A user sets the angle of a vacuum feedthrough with this dial and reads it there. Heights count from the dial's lower edge.

- Stem: 7.97 mm across, from 14.1 upward, with a flat 3.3 from the axis.
- Fixed cover inside the dial: 37 across, top at 13.7. An index line on it ends at the dial's lower edge.
- A smaller knob, 19 across, stands on the same stem from 21.5.
- Torque 0.4 N m, with at most 25 N at the fingers.
- Reading in 5 degree steps.
- Nothing may reach beyond a 55 mm circle.
- Bare or gloved fingers; baked at 100 °C; light, since the unit hangs from a small port.
- 500 a year.

At 25 N, 0.4 N m needs a grip at least 32 mm across. The cover inside already forces more: a 37.5 mm skirt turns 0.25 mm clear of it, and the grip becomes 40.4 mm, which takes 20 N.

I turn it from 6061 for low weight, and anodise it black so that white-filled lines stand out. The lower part, 39.1 mm across, carries 72 ticks, 1.7 mm apart, with every sixth one longer. They run down a small bevel at the edge, which brings them close to the index line.

The twelve long ticks look alike, and without numbers a reading could be wrong by 30 degrees or any multiple of it. So the numbers 0 to 330 stand above the long ticks, 3 mm high, engraved up to 0.15 mm deep and filled white like the lines. They rise to the right, so the reading grows as the dial turns clockwise, seen from the knob. The widest take 6.6 mm of the 10.2 mm between long ticks. A 0.4 mm cutter draws each digit in straight strokes.

The upper 9 mm has 156 straight flutes, 0.3 mm deep, for grip. Flutes and ticks both repeat every 30 degrees, so one indexing program cuts them.

The solid floor above the skirt is 7.4 mm thick and takes an M4 set screw that bears on the stem's flat. The hole is tapped only out to 12 mm from the axis; beyond that it is 4.5 mm clear, so the screw drops in quickly.

CAD program (build123d, mm):

```python
"""Dial."""

from build123d import *

BACK = 90
PLAY = 0.03  # a slip fit's clearance, off the shaft
BREAK = 0.2  # broken edges
MAIN_W = 4
TOP_W = 4
FLANGE_T = 7.5
RECESS_DEPTH = 1.2
NOSE_L = FLANGE_T - RECESS_DEPTH
NECK_L = 21
SHOULDER_T = 3.8
SPIGOT_L = 10.2
SHOULDER_TOP = NOSE_L + NECK_L + SHOULDER_T
HOUSING_L = SHOULDER_TOP + SPIGOT_L
DRIVER_FLOAT = 0.2  # a push sinks the dial this far, less than its 0.4 gap over the cover
BAND_L = 31.1
ABUT_L = 0.6
STEM_D = 8
DRIVER_Z = RECESS_DEPTH + HOUSING_L + DRIVER_FLOAT
TOP_AT = MAIN_W + BAND_L + 2 * ABUT_L
COVER_Z = RECESS_DEPTH + SHOULDER_TOP
COVER_ROOF = 1
LEDGE = DRIVER_Z + TOP_AT - COVER_Z
COVER_L = LEDGE + TOP_W + COVER_ROOF
DIAL_Z, DIAL_L, SCALE_D, SCALE_L, DIAL_D = 70.3, 21.5, 39.1, 12.5, 40.4
SKIRT_BORE, BEVEL_L, BEVEL_W, KNURL_CHAMFER = 37.5, 0.8, 0.5, 0.4
SKIRT_DEPTH = COVER_Z + COVER_L + 0.4 - DIAL_Z
TICKS, LONG_EVERY, TICK_L, LONG_TICK_L, TICK_DEPTH = 72, 6, 3.4, 4.8, 0.15
ZERO = 75
NUMBER_Z, NUMBER_W, NUMBER_H, STROKE_W, DIGIT_STEP = 6, 1.8, 3, 0.4, 7  # foot, a digit's width and height, its strokes, degrees from digit to digit
# A digit's strokes: top, upper left and right, middle, lower left and right, bottom. Their ends are drawn square; the cutter rounds them
STROKES = [(0, 2), (-1, 1), (1, 1), (0, 0), (-1, -1), (1, -1), (0, -2)]
DIGITS = ["1110111", "0010010", "1011101", "1011011", "0111010", "1101011", "1101111", "1010010", "1111111", "1111011"]
DIAL_FLUTES = 156
KNURL_DEPTH = 0.3
GRUB_D = 4
GRUB_CLEAR = 4.5
DIAL_TAP_R = 12
DIAL_SCREW_AT = (SKIRT_DEPTH + DIAL_L) / 2
UPWARD = (Align.CENTER, Align.CENTER, Align.MIN)


def boss(d, z0, z1, at=(0, 0), mode=Mode.ADD):
    with Locations((*at, z0)):
        Cylinder(d / 2, z1 - z0, align=UPWARD, mode=mode)


def bore(d, z0, z1, at=(0, 0)):
    boss(d, z0, z1, at, Mode.SUBTRACT)


def radial(angle, r, z):
    """A place r from the axis, its z pointing outward."""
    return Rot(0, 0, angle) * Pos(r, 0, z) * Rot(0, 90, 0)


def cross_hole(d, angle, z, r0, r1):
    with Locations(radial(angle, r0, z)):
        bore(d, 0, r1 - r0)


def rims(part, *places):
    """The round edges at each (diameter, z)."""
    return [e for e in part.edges().filter_by(GeomType.CIRCLE) for d, z in places
            if abs(2 * e.radius - d) + abs(e.arc_center.Z - z) < 1e-3]


def vee(d, depth):
    """The section of a 90 degree groove along a round face."""
    return [(d / 2 - depth, 0), (d / 2 + PLAY, -depth - PLAY), (d / 2 + PLAY, depth + PLAY)]


def flutes(d, depth, z0, z1, count, start=0):
    with BuildPart() as grooves:
        with BuildSketch(Plane.XY.offset(z0)), PolarLocations(0, count, start):
            Polygon(*vee(d, depth), align=None)
        extrude(amount=z1 - z0)
    add(grooves.part, mode=Mode.SUBTRACT)


def tick(length):
    """An engraved line that runs up the bevel and along the scale."""
    with BuildPart() as line:
        with BuildSketch(Plane.XY.offset(BEVEL_L)) as section:
            Polygon(*vee(SCALE_D, TICK_DEPTH), align=None)
        extrude(amount=length - BEVEL_L)
        extrude(section.sketch, amount=2 * BEVEL_L, dir=(-BEVEL_W, 0, -BEVEL_L))
    return line.part


def numbers():
    """The long ticks' numbers in degrees, upright, each digit engraved square to its own radius."""
    with BuildPart() as engraving:
        for number in range(0, 360, LONG_EVERY * 360 // TICKS):
            text = str(number)
            for k, digit in enumerate(text):
                angle = ZERO + number + (k - (len(text) - 1) / 2) * DIGIT_STEP
                place = radial(angle, SCALE_D / 2 - TICK_DEPTH, NUMBER_Z + NUMBER_H / 2) * Rot(0, 0, 90)
                with BuildSketch(Plane(place)):
                    for cut, (x, y) in zip(DIGITS[int(digit)], STROKES):
                        if cut == "1":
                            with Locations((x * (NUMBER_W - STROKE_W) / 2, y * (NUMBER_H - STROKE_W) / 4)):
                                if x:
                                    Rectangle(STROKE_W, (NUMBER_H + STROKE_W) / 2)
                                else:
                                    Rectangle(NUMBER_W, STROKE_W)
                extrude(amount=2 * TICK_DEPTH)
    return engraving.part


with BuildPart() as dial:
    Cone(SCALE_D / 2 - BEVEL_W, SCALE_D / 2, BEVEL_L, align=UPWARD)
    boss(SCALE_D, BEVEL_L, SCALE_L)
    boss(DIAL_D, SCALE_L, DIAL_L)
    chamfer(rims(dial, (DIAL_D, SCALE_L), (DIAL_D, DIAL_L)), KNURL_CHAMFER)
    bore(SKIRT_BORE, 0, SKIRT_DEPTH)
    Hole(STEM_D / 2)
    chamfer(rims(dial, (STEM_D, SKIRT_DEPTH)), BREAK)
    cross_hole(GRUB_D, BACK, DIAL_SCREW_AT, 0, DIAL_TAP_R)
    cross_hole(GRUB_CLEAR, BACK, DIAL_SCREW_AT, DIAL_TAP_R, DIAL_D / 2)
    for k in range(LONG_EVERY):
        line = tick(TICK_L if k else LONG_TICK_L)
        with PolarLocations(0, TICKS // LONG_EVERY, ZERO + k * 360 / TICKS):
            add(line, mode=Mode.SUBTRACT)
    add(numbers(), mode=Mode.SUBTRACT)
    flutes(DIAL_D, KNURL_DEPTH, SCALE_L, DIAL_L, DIAL_FLUTES, ZERO - 180 / TICKS)

result = dial.part
```
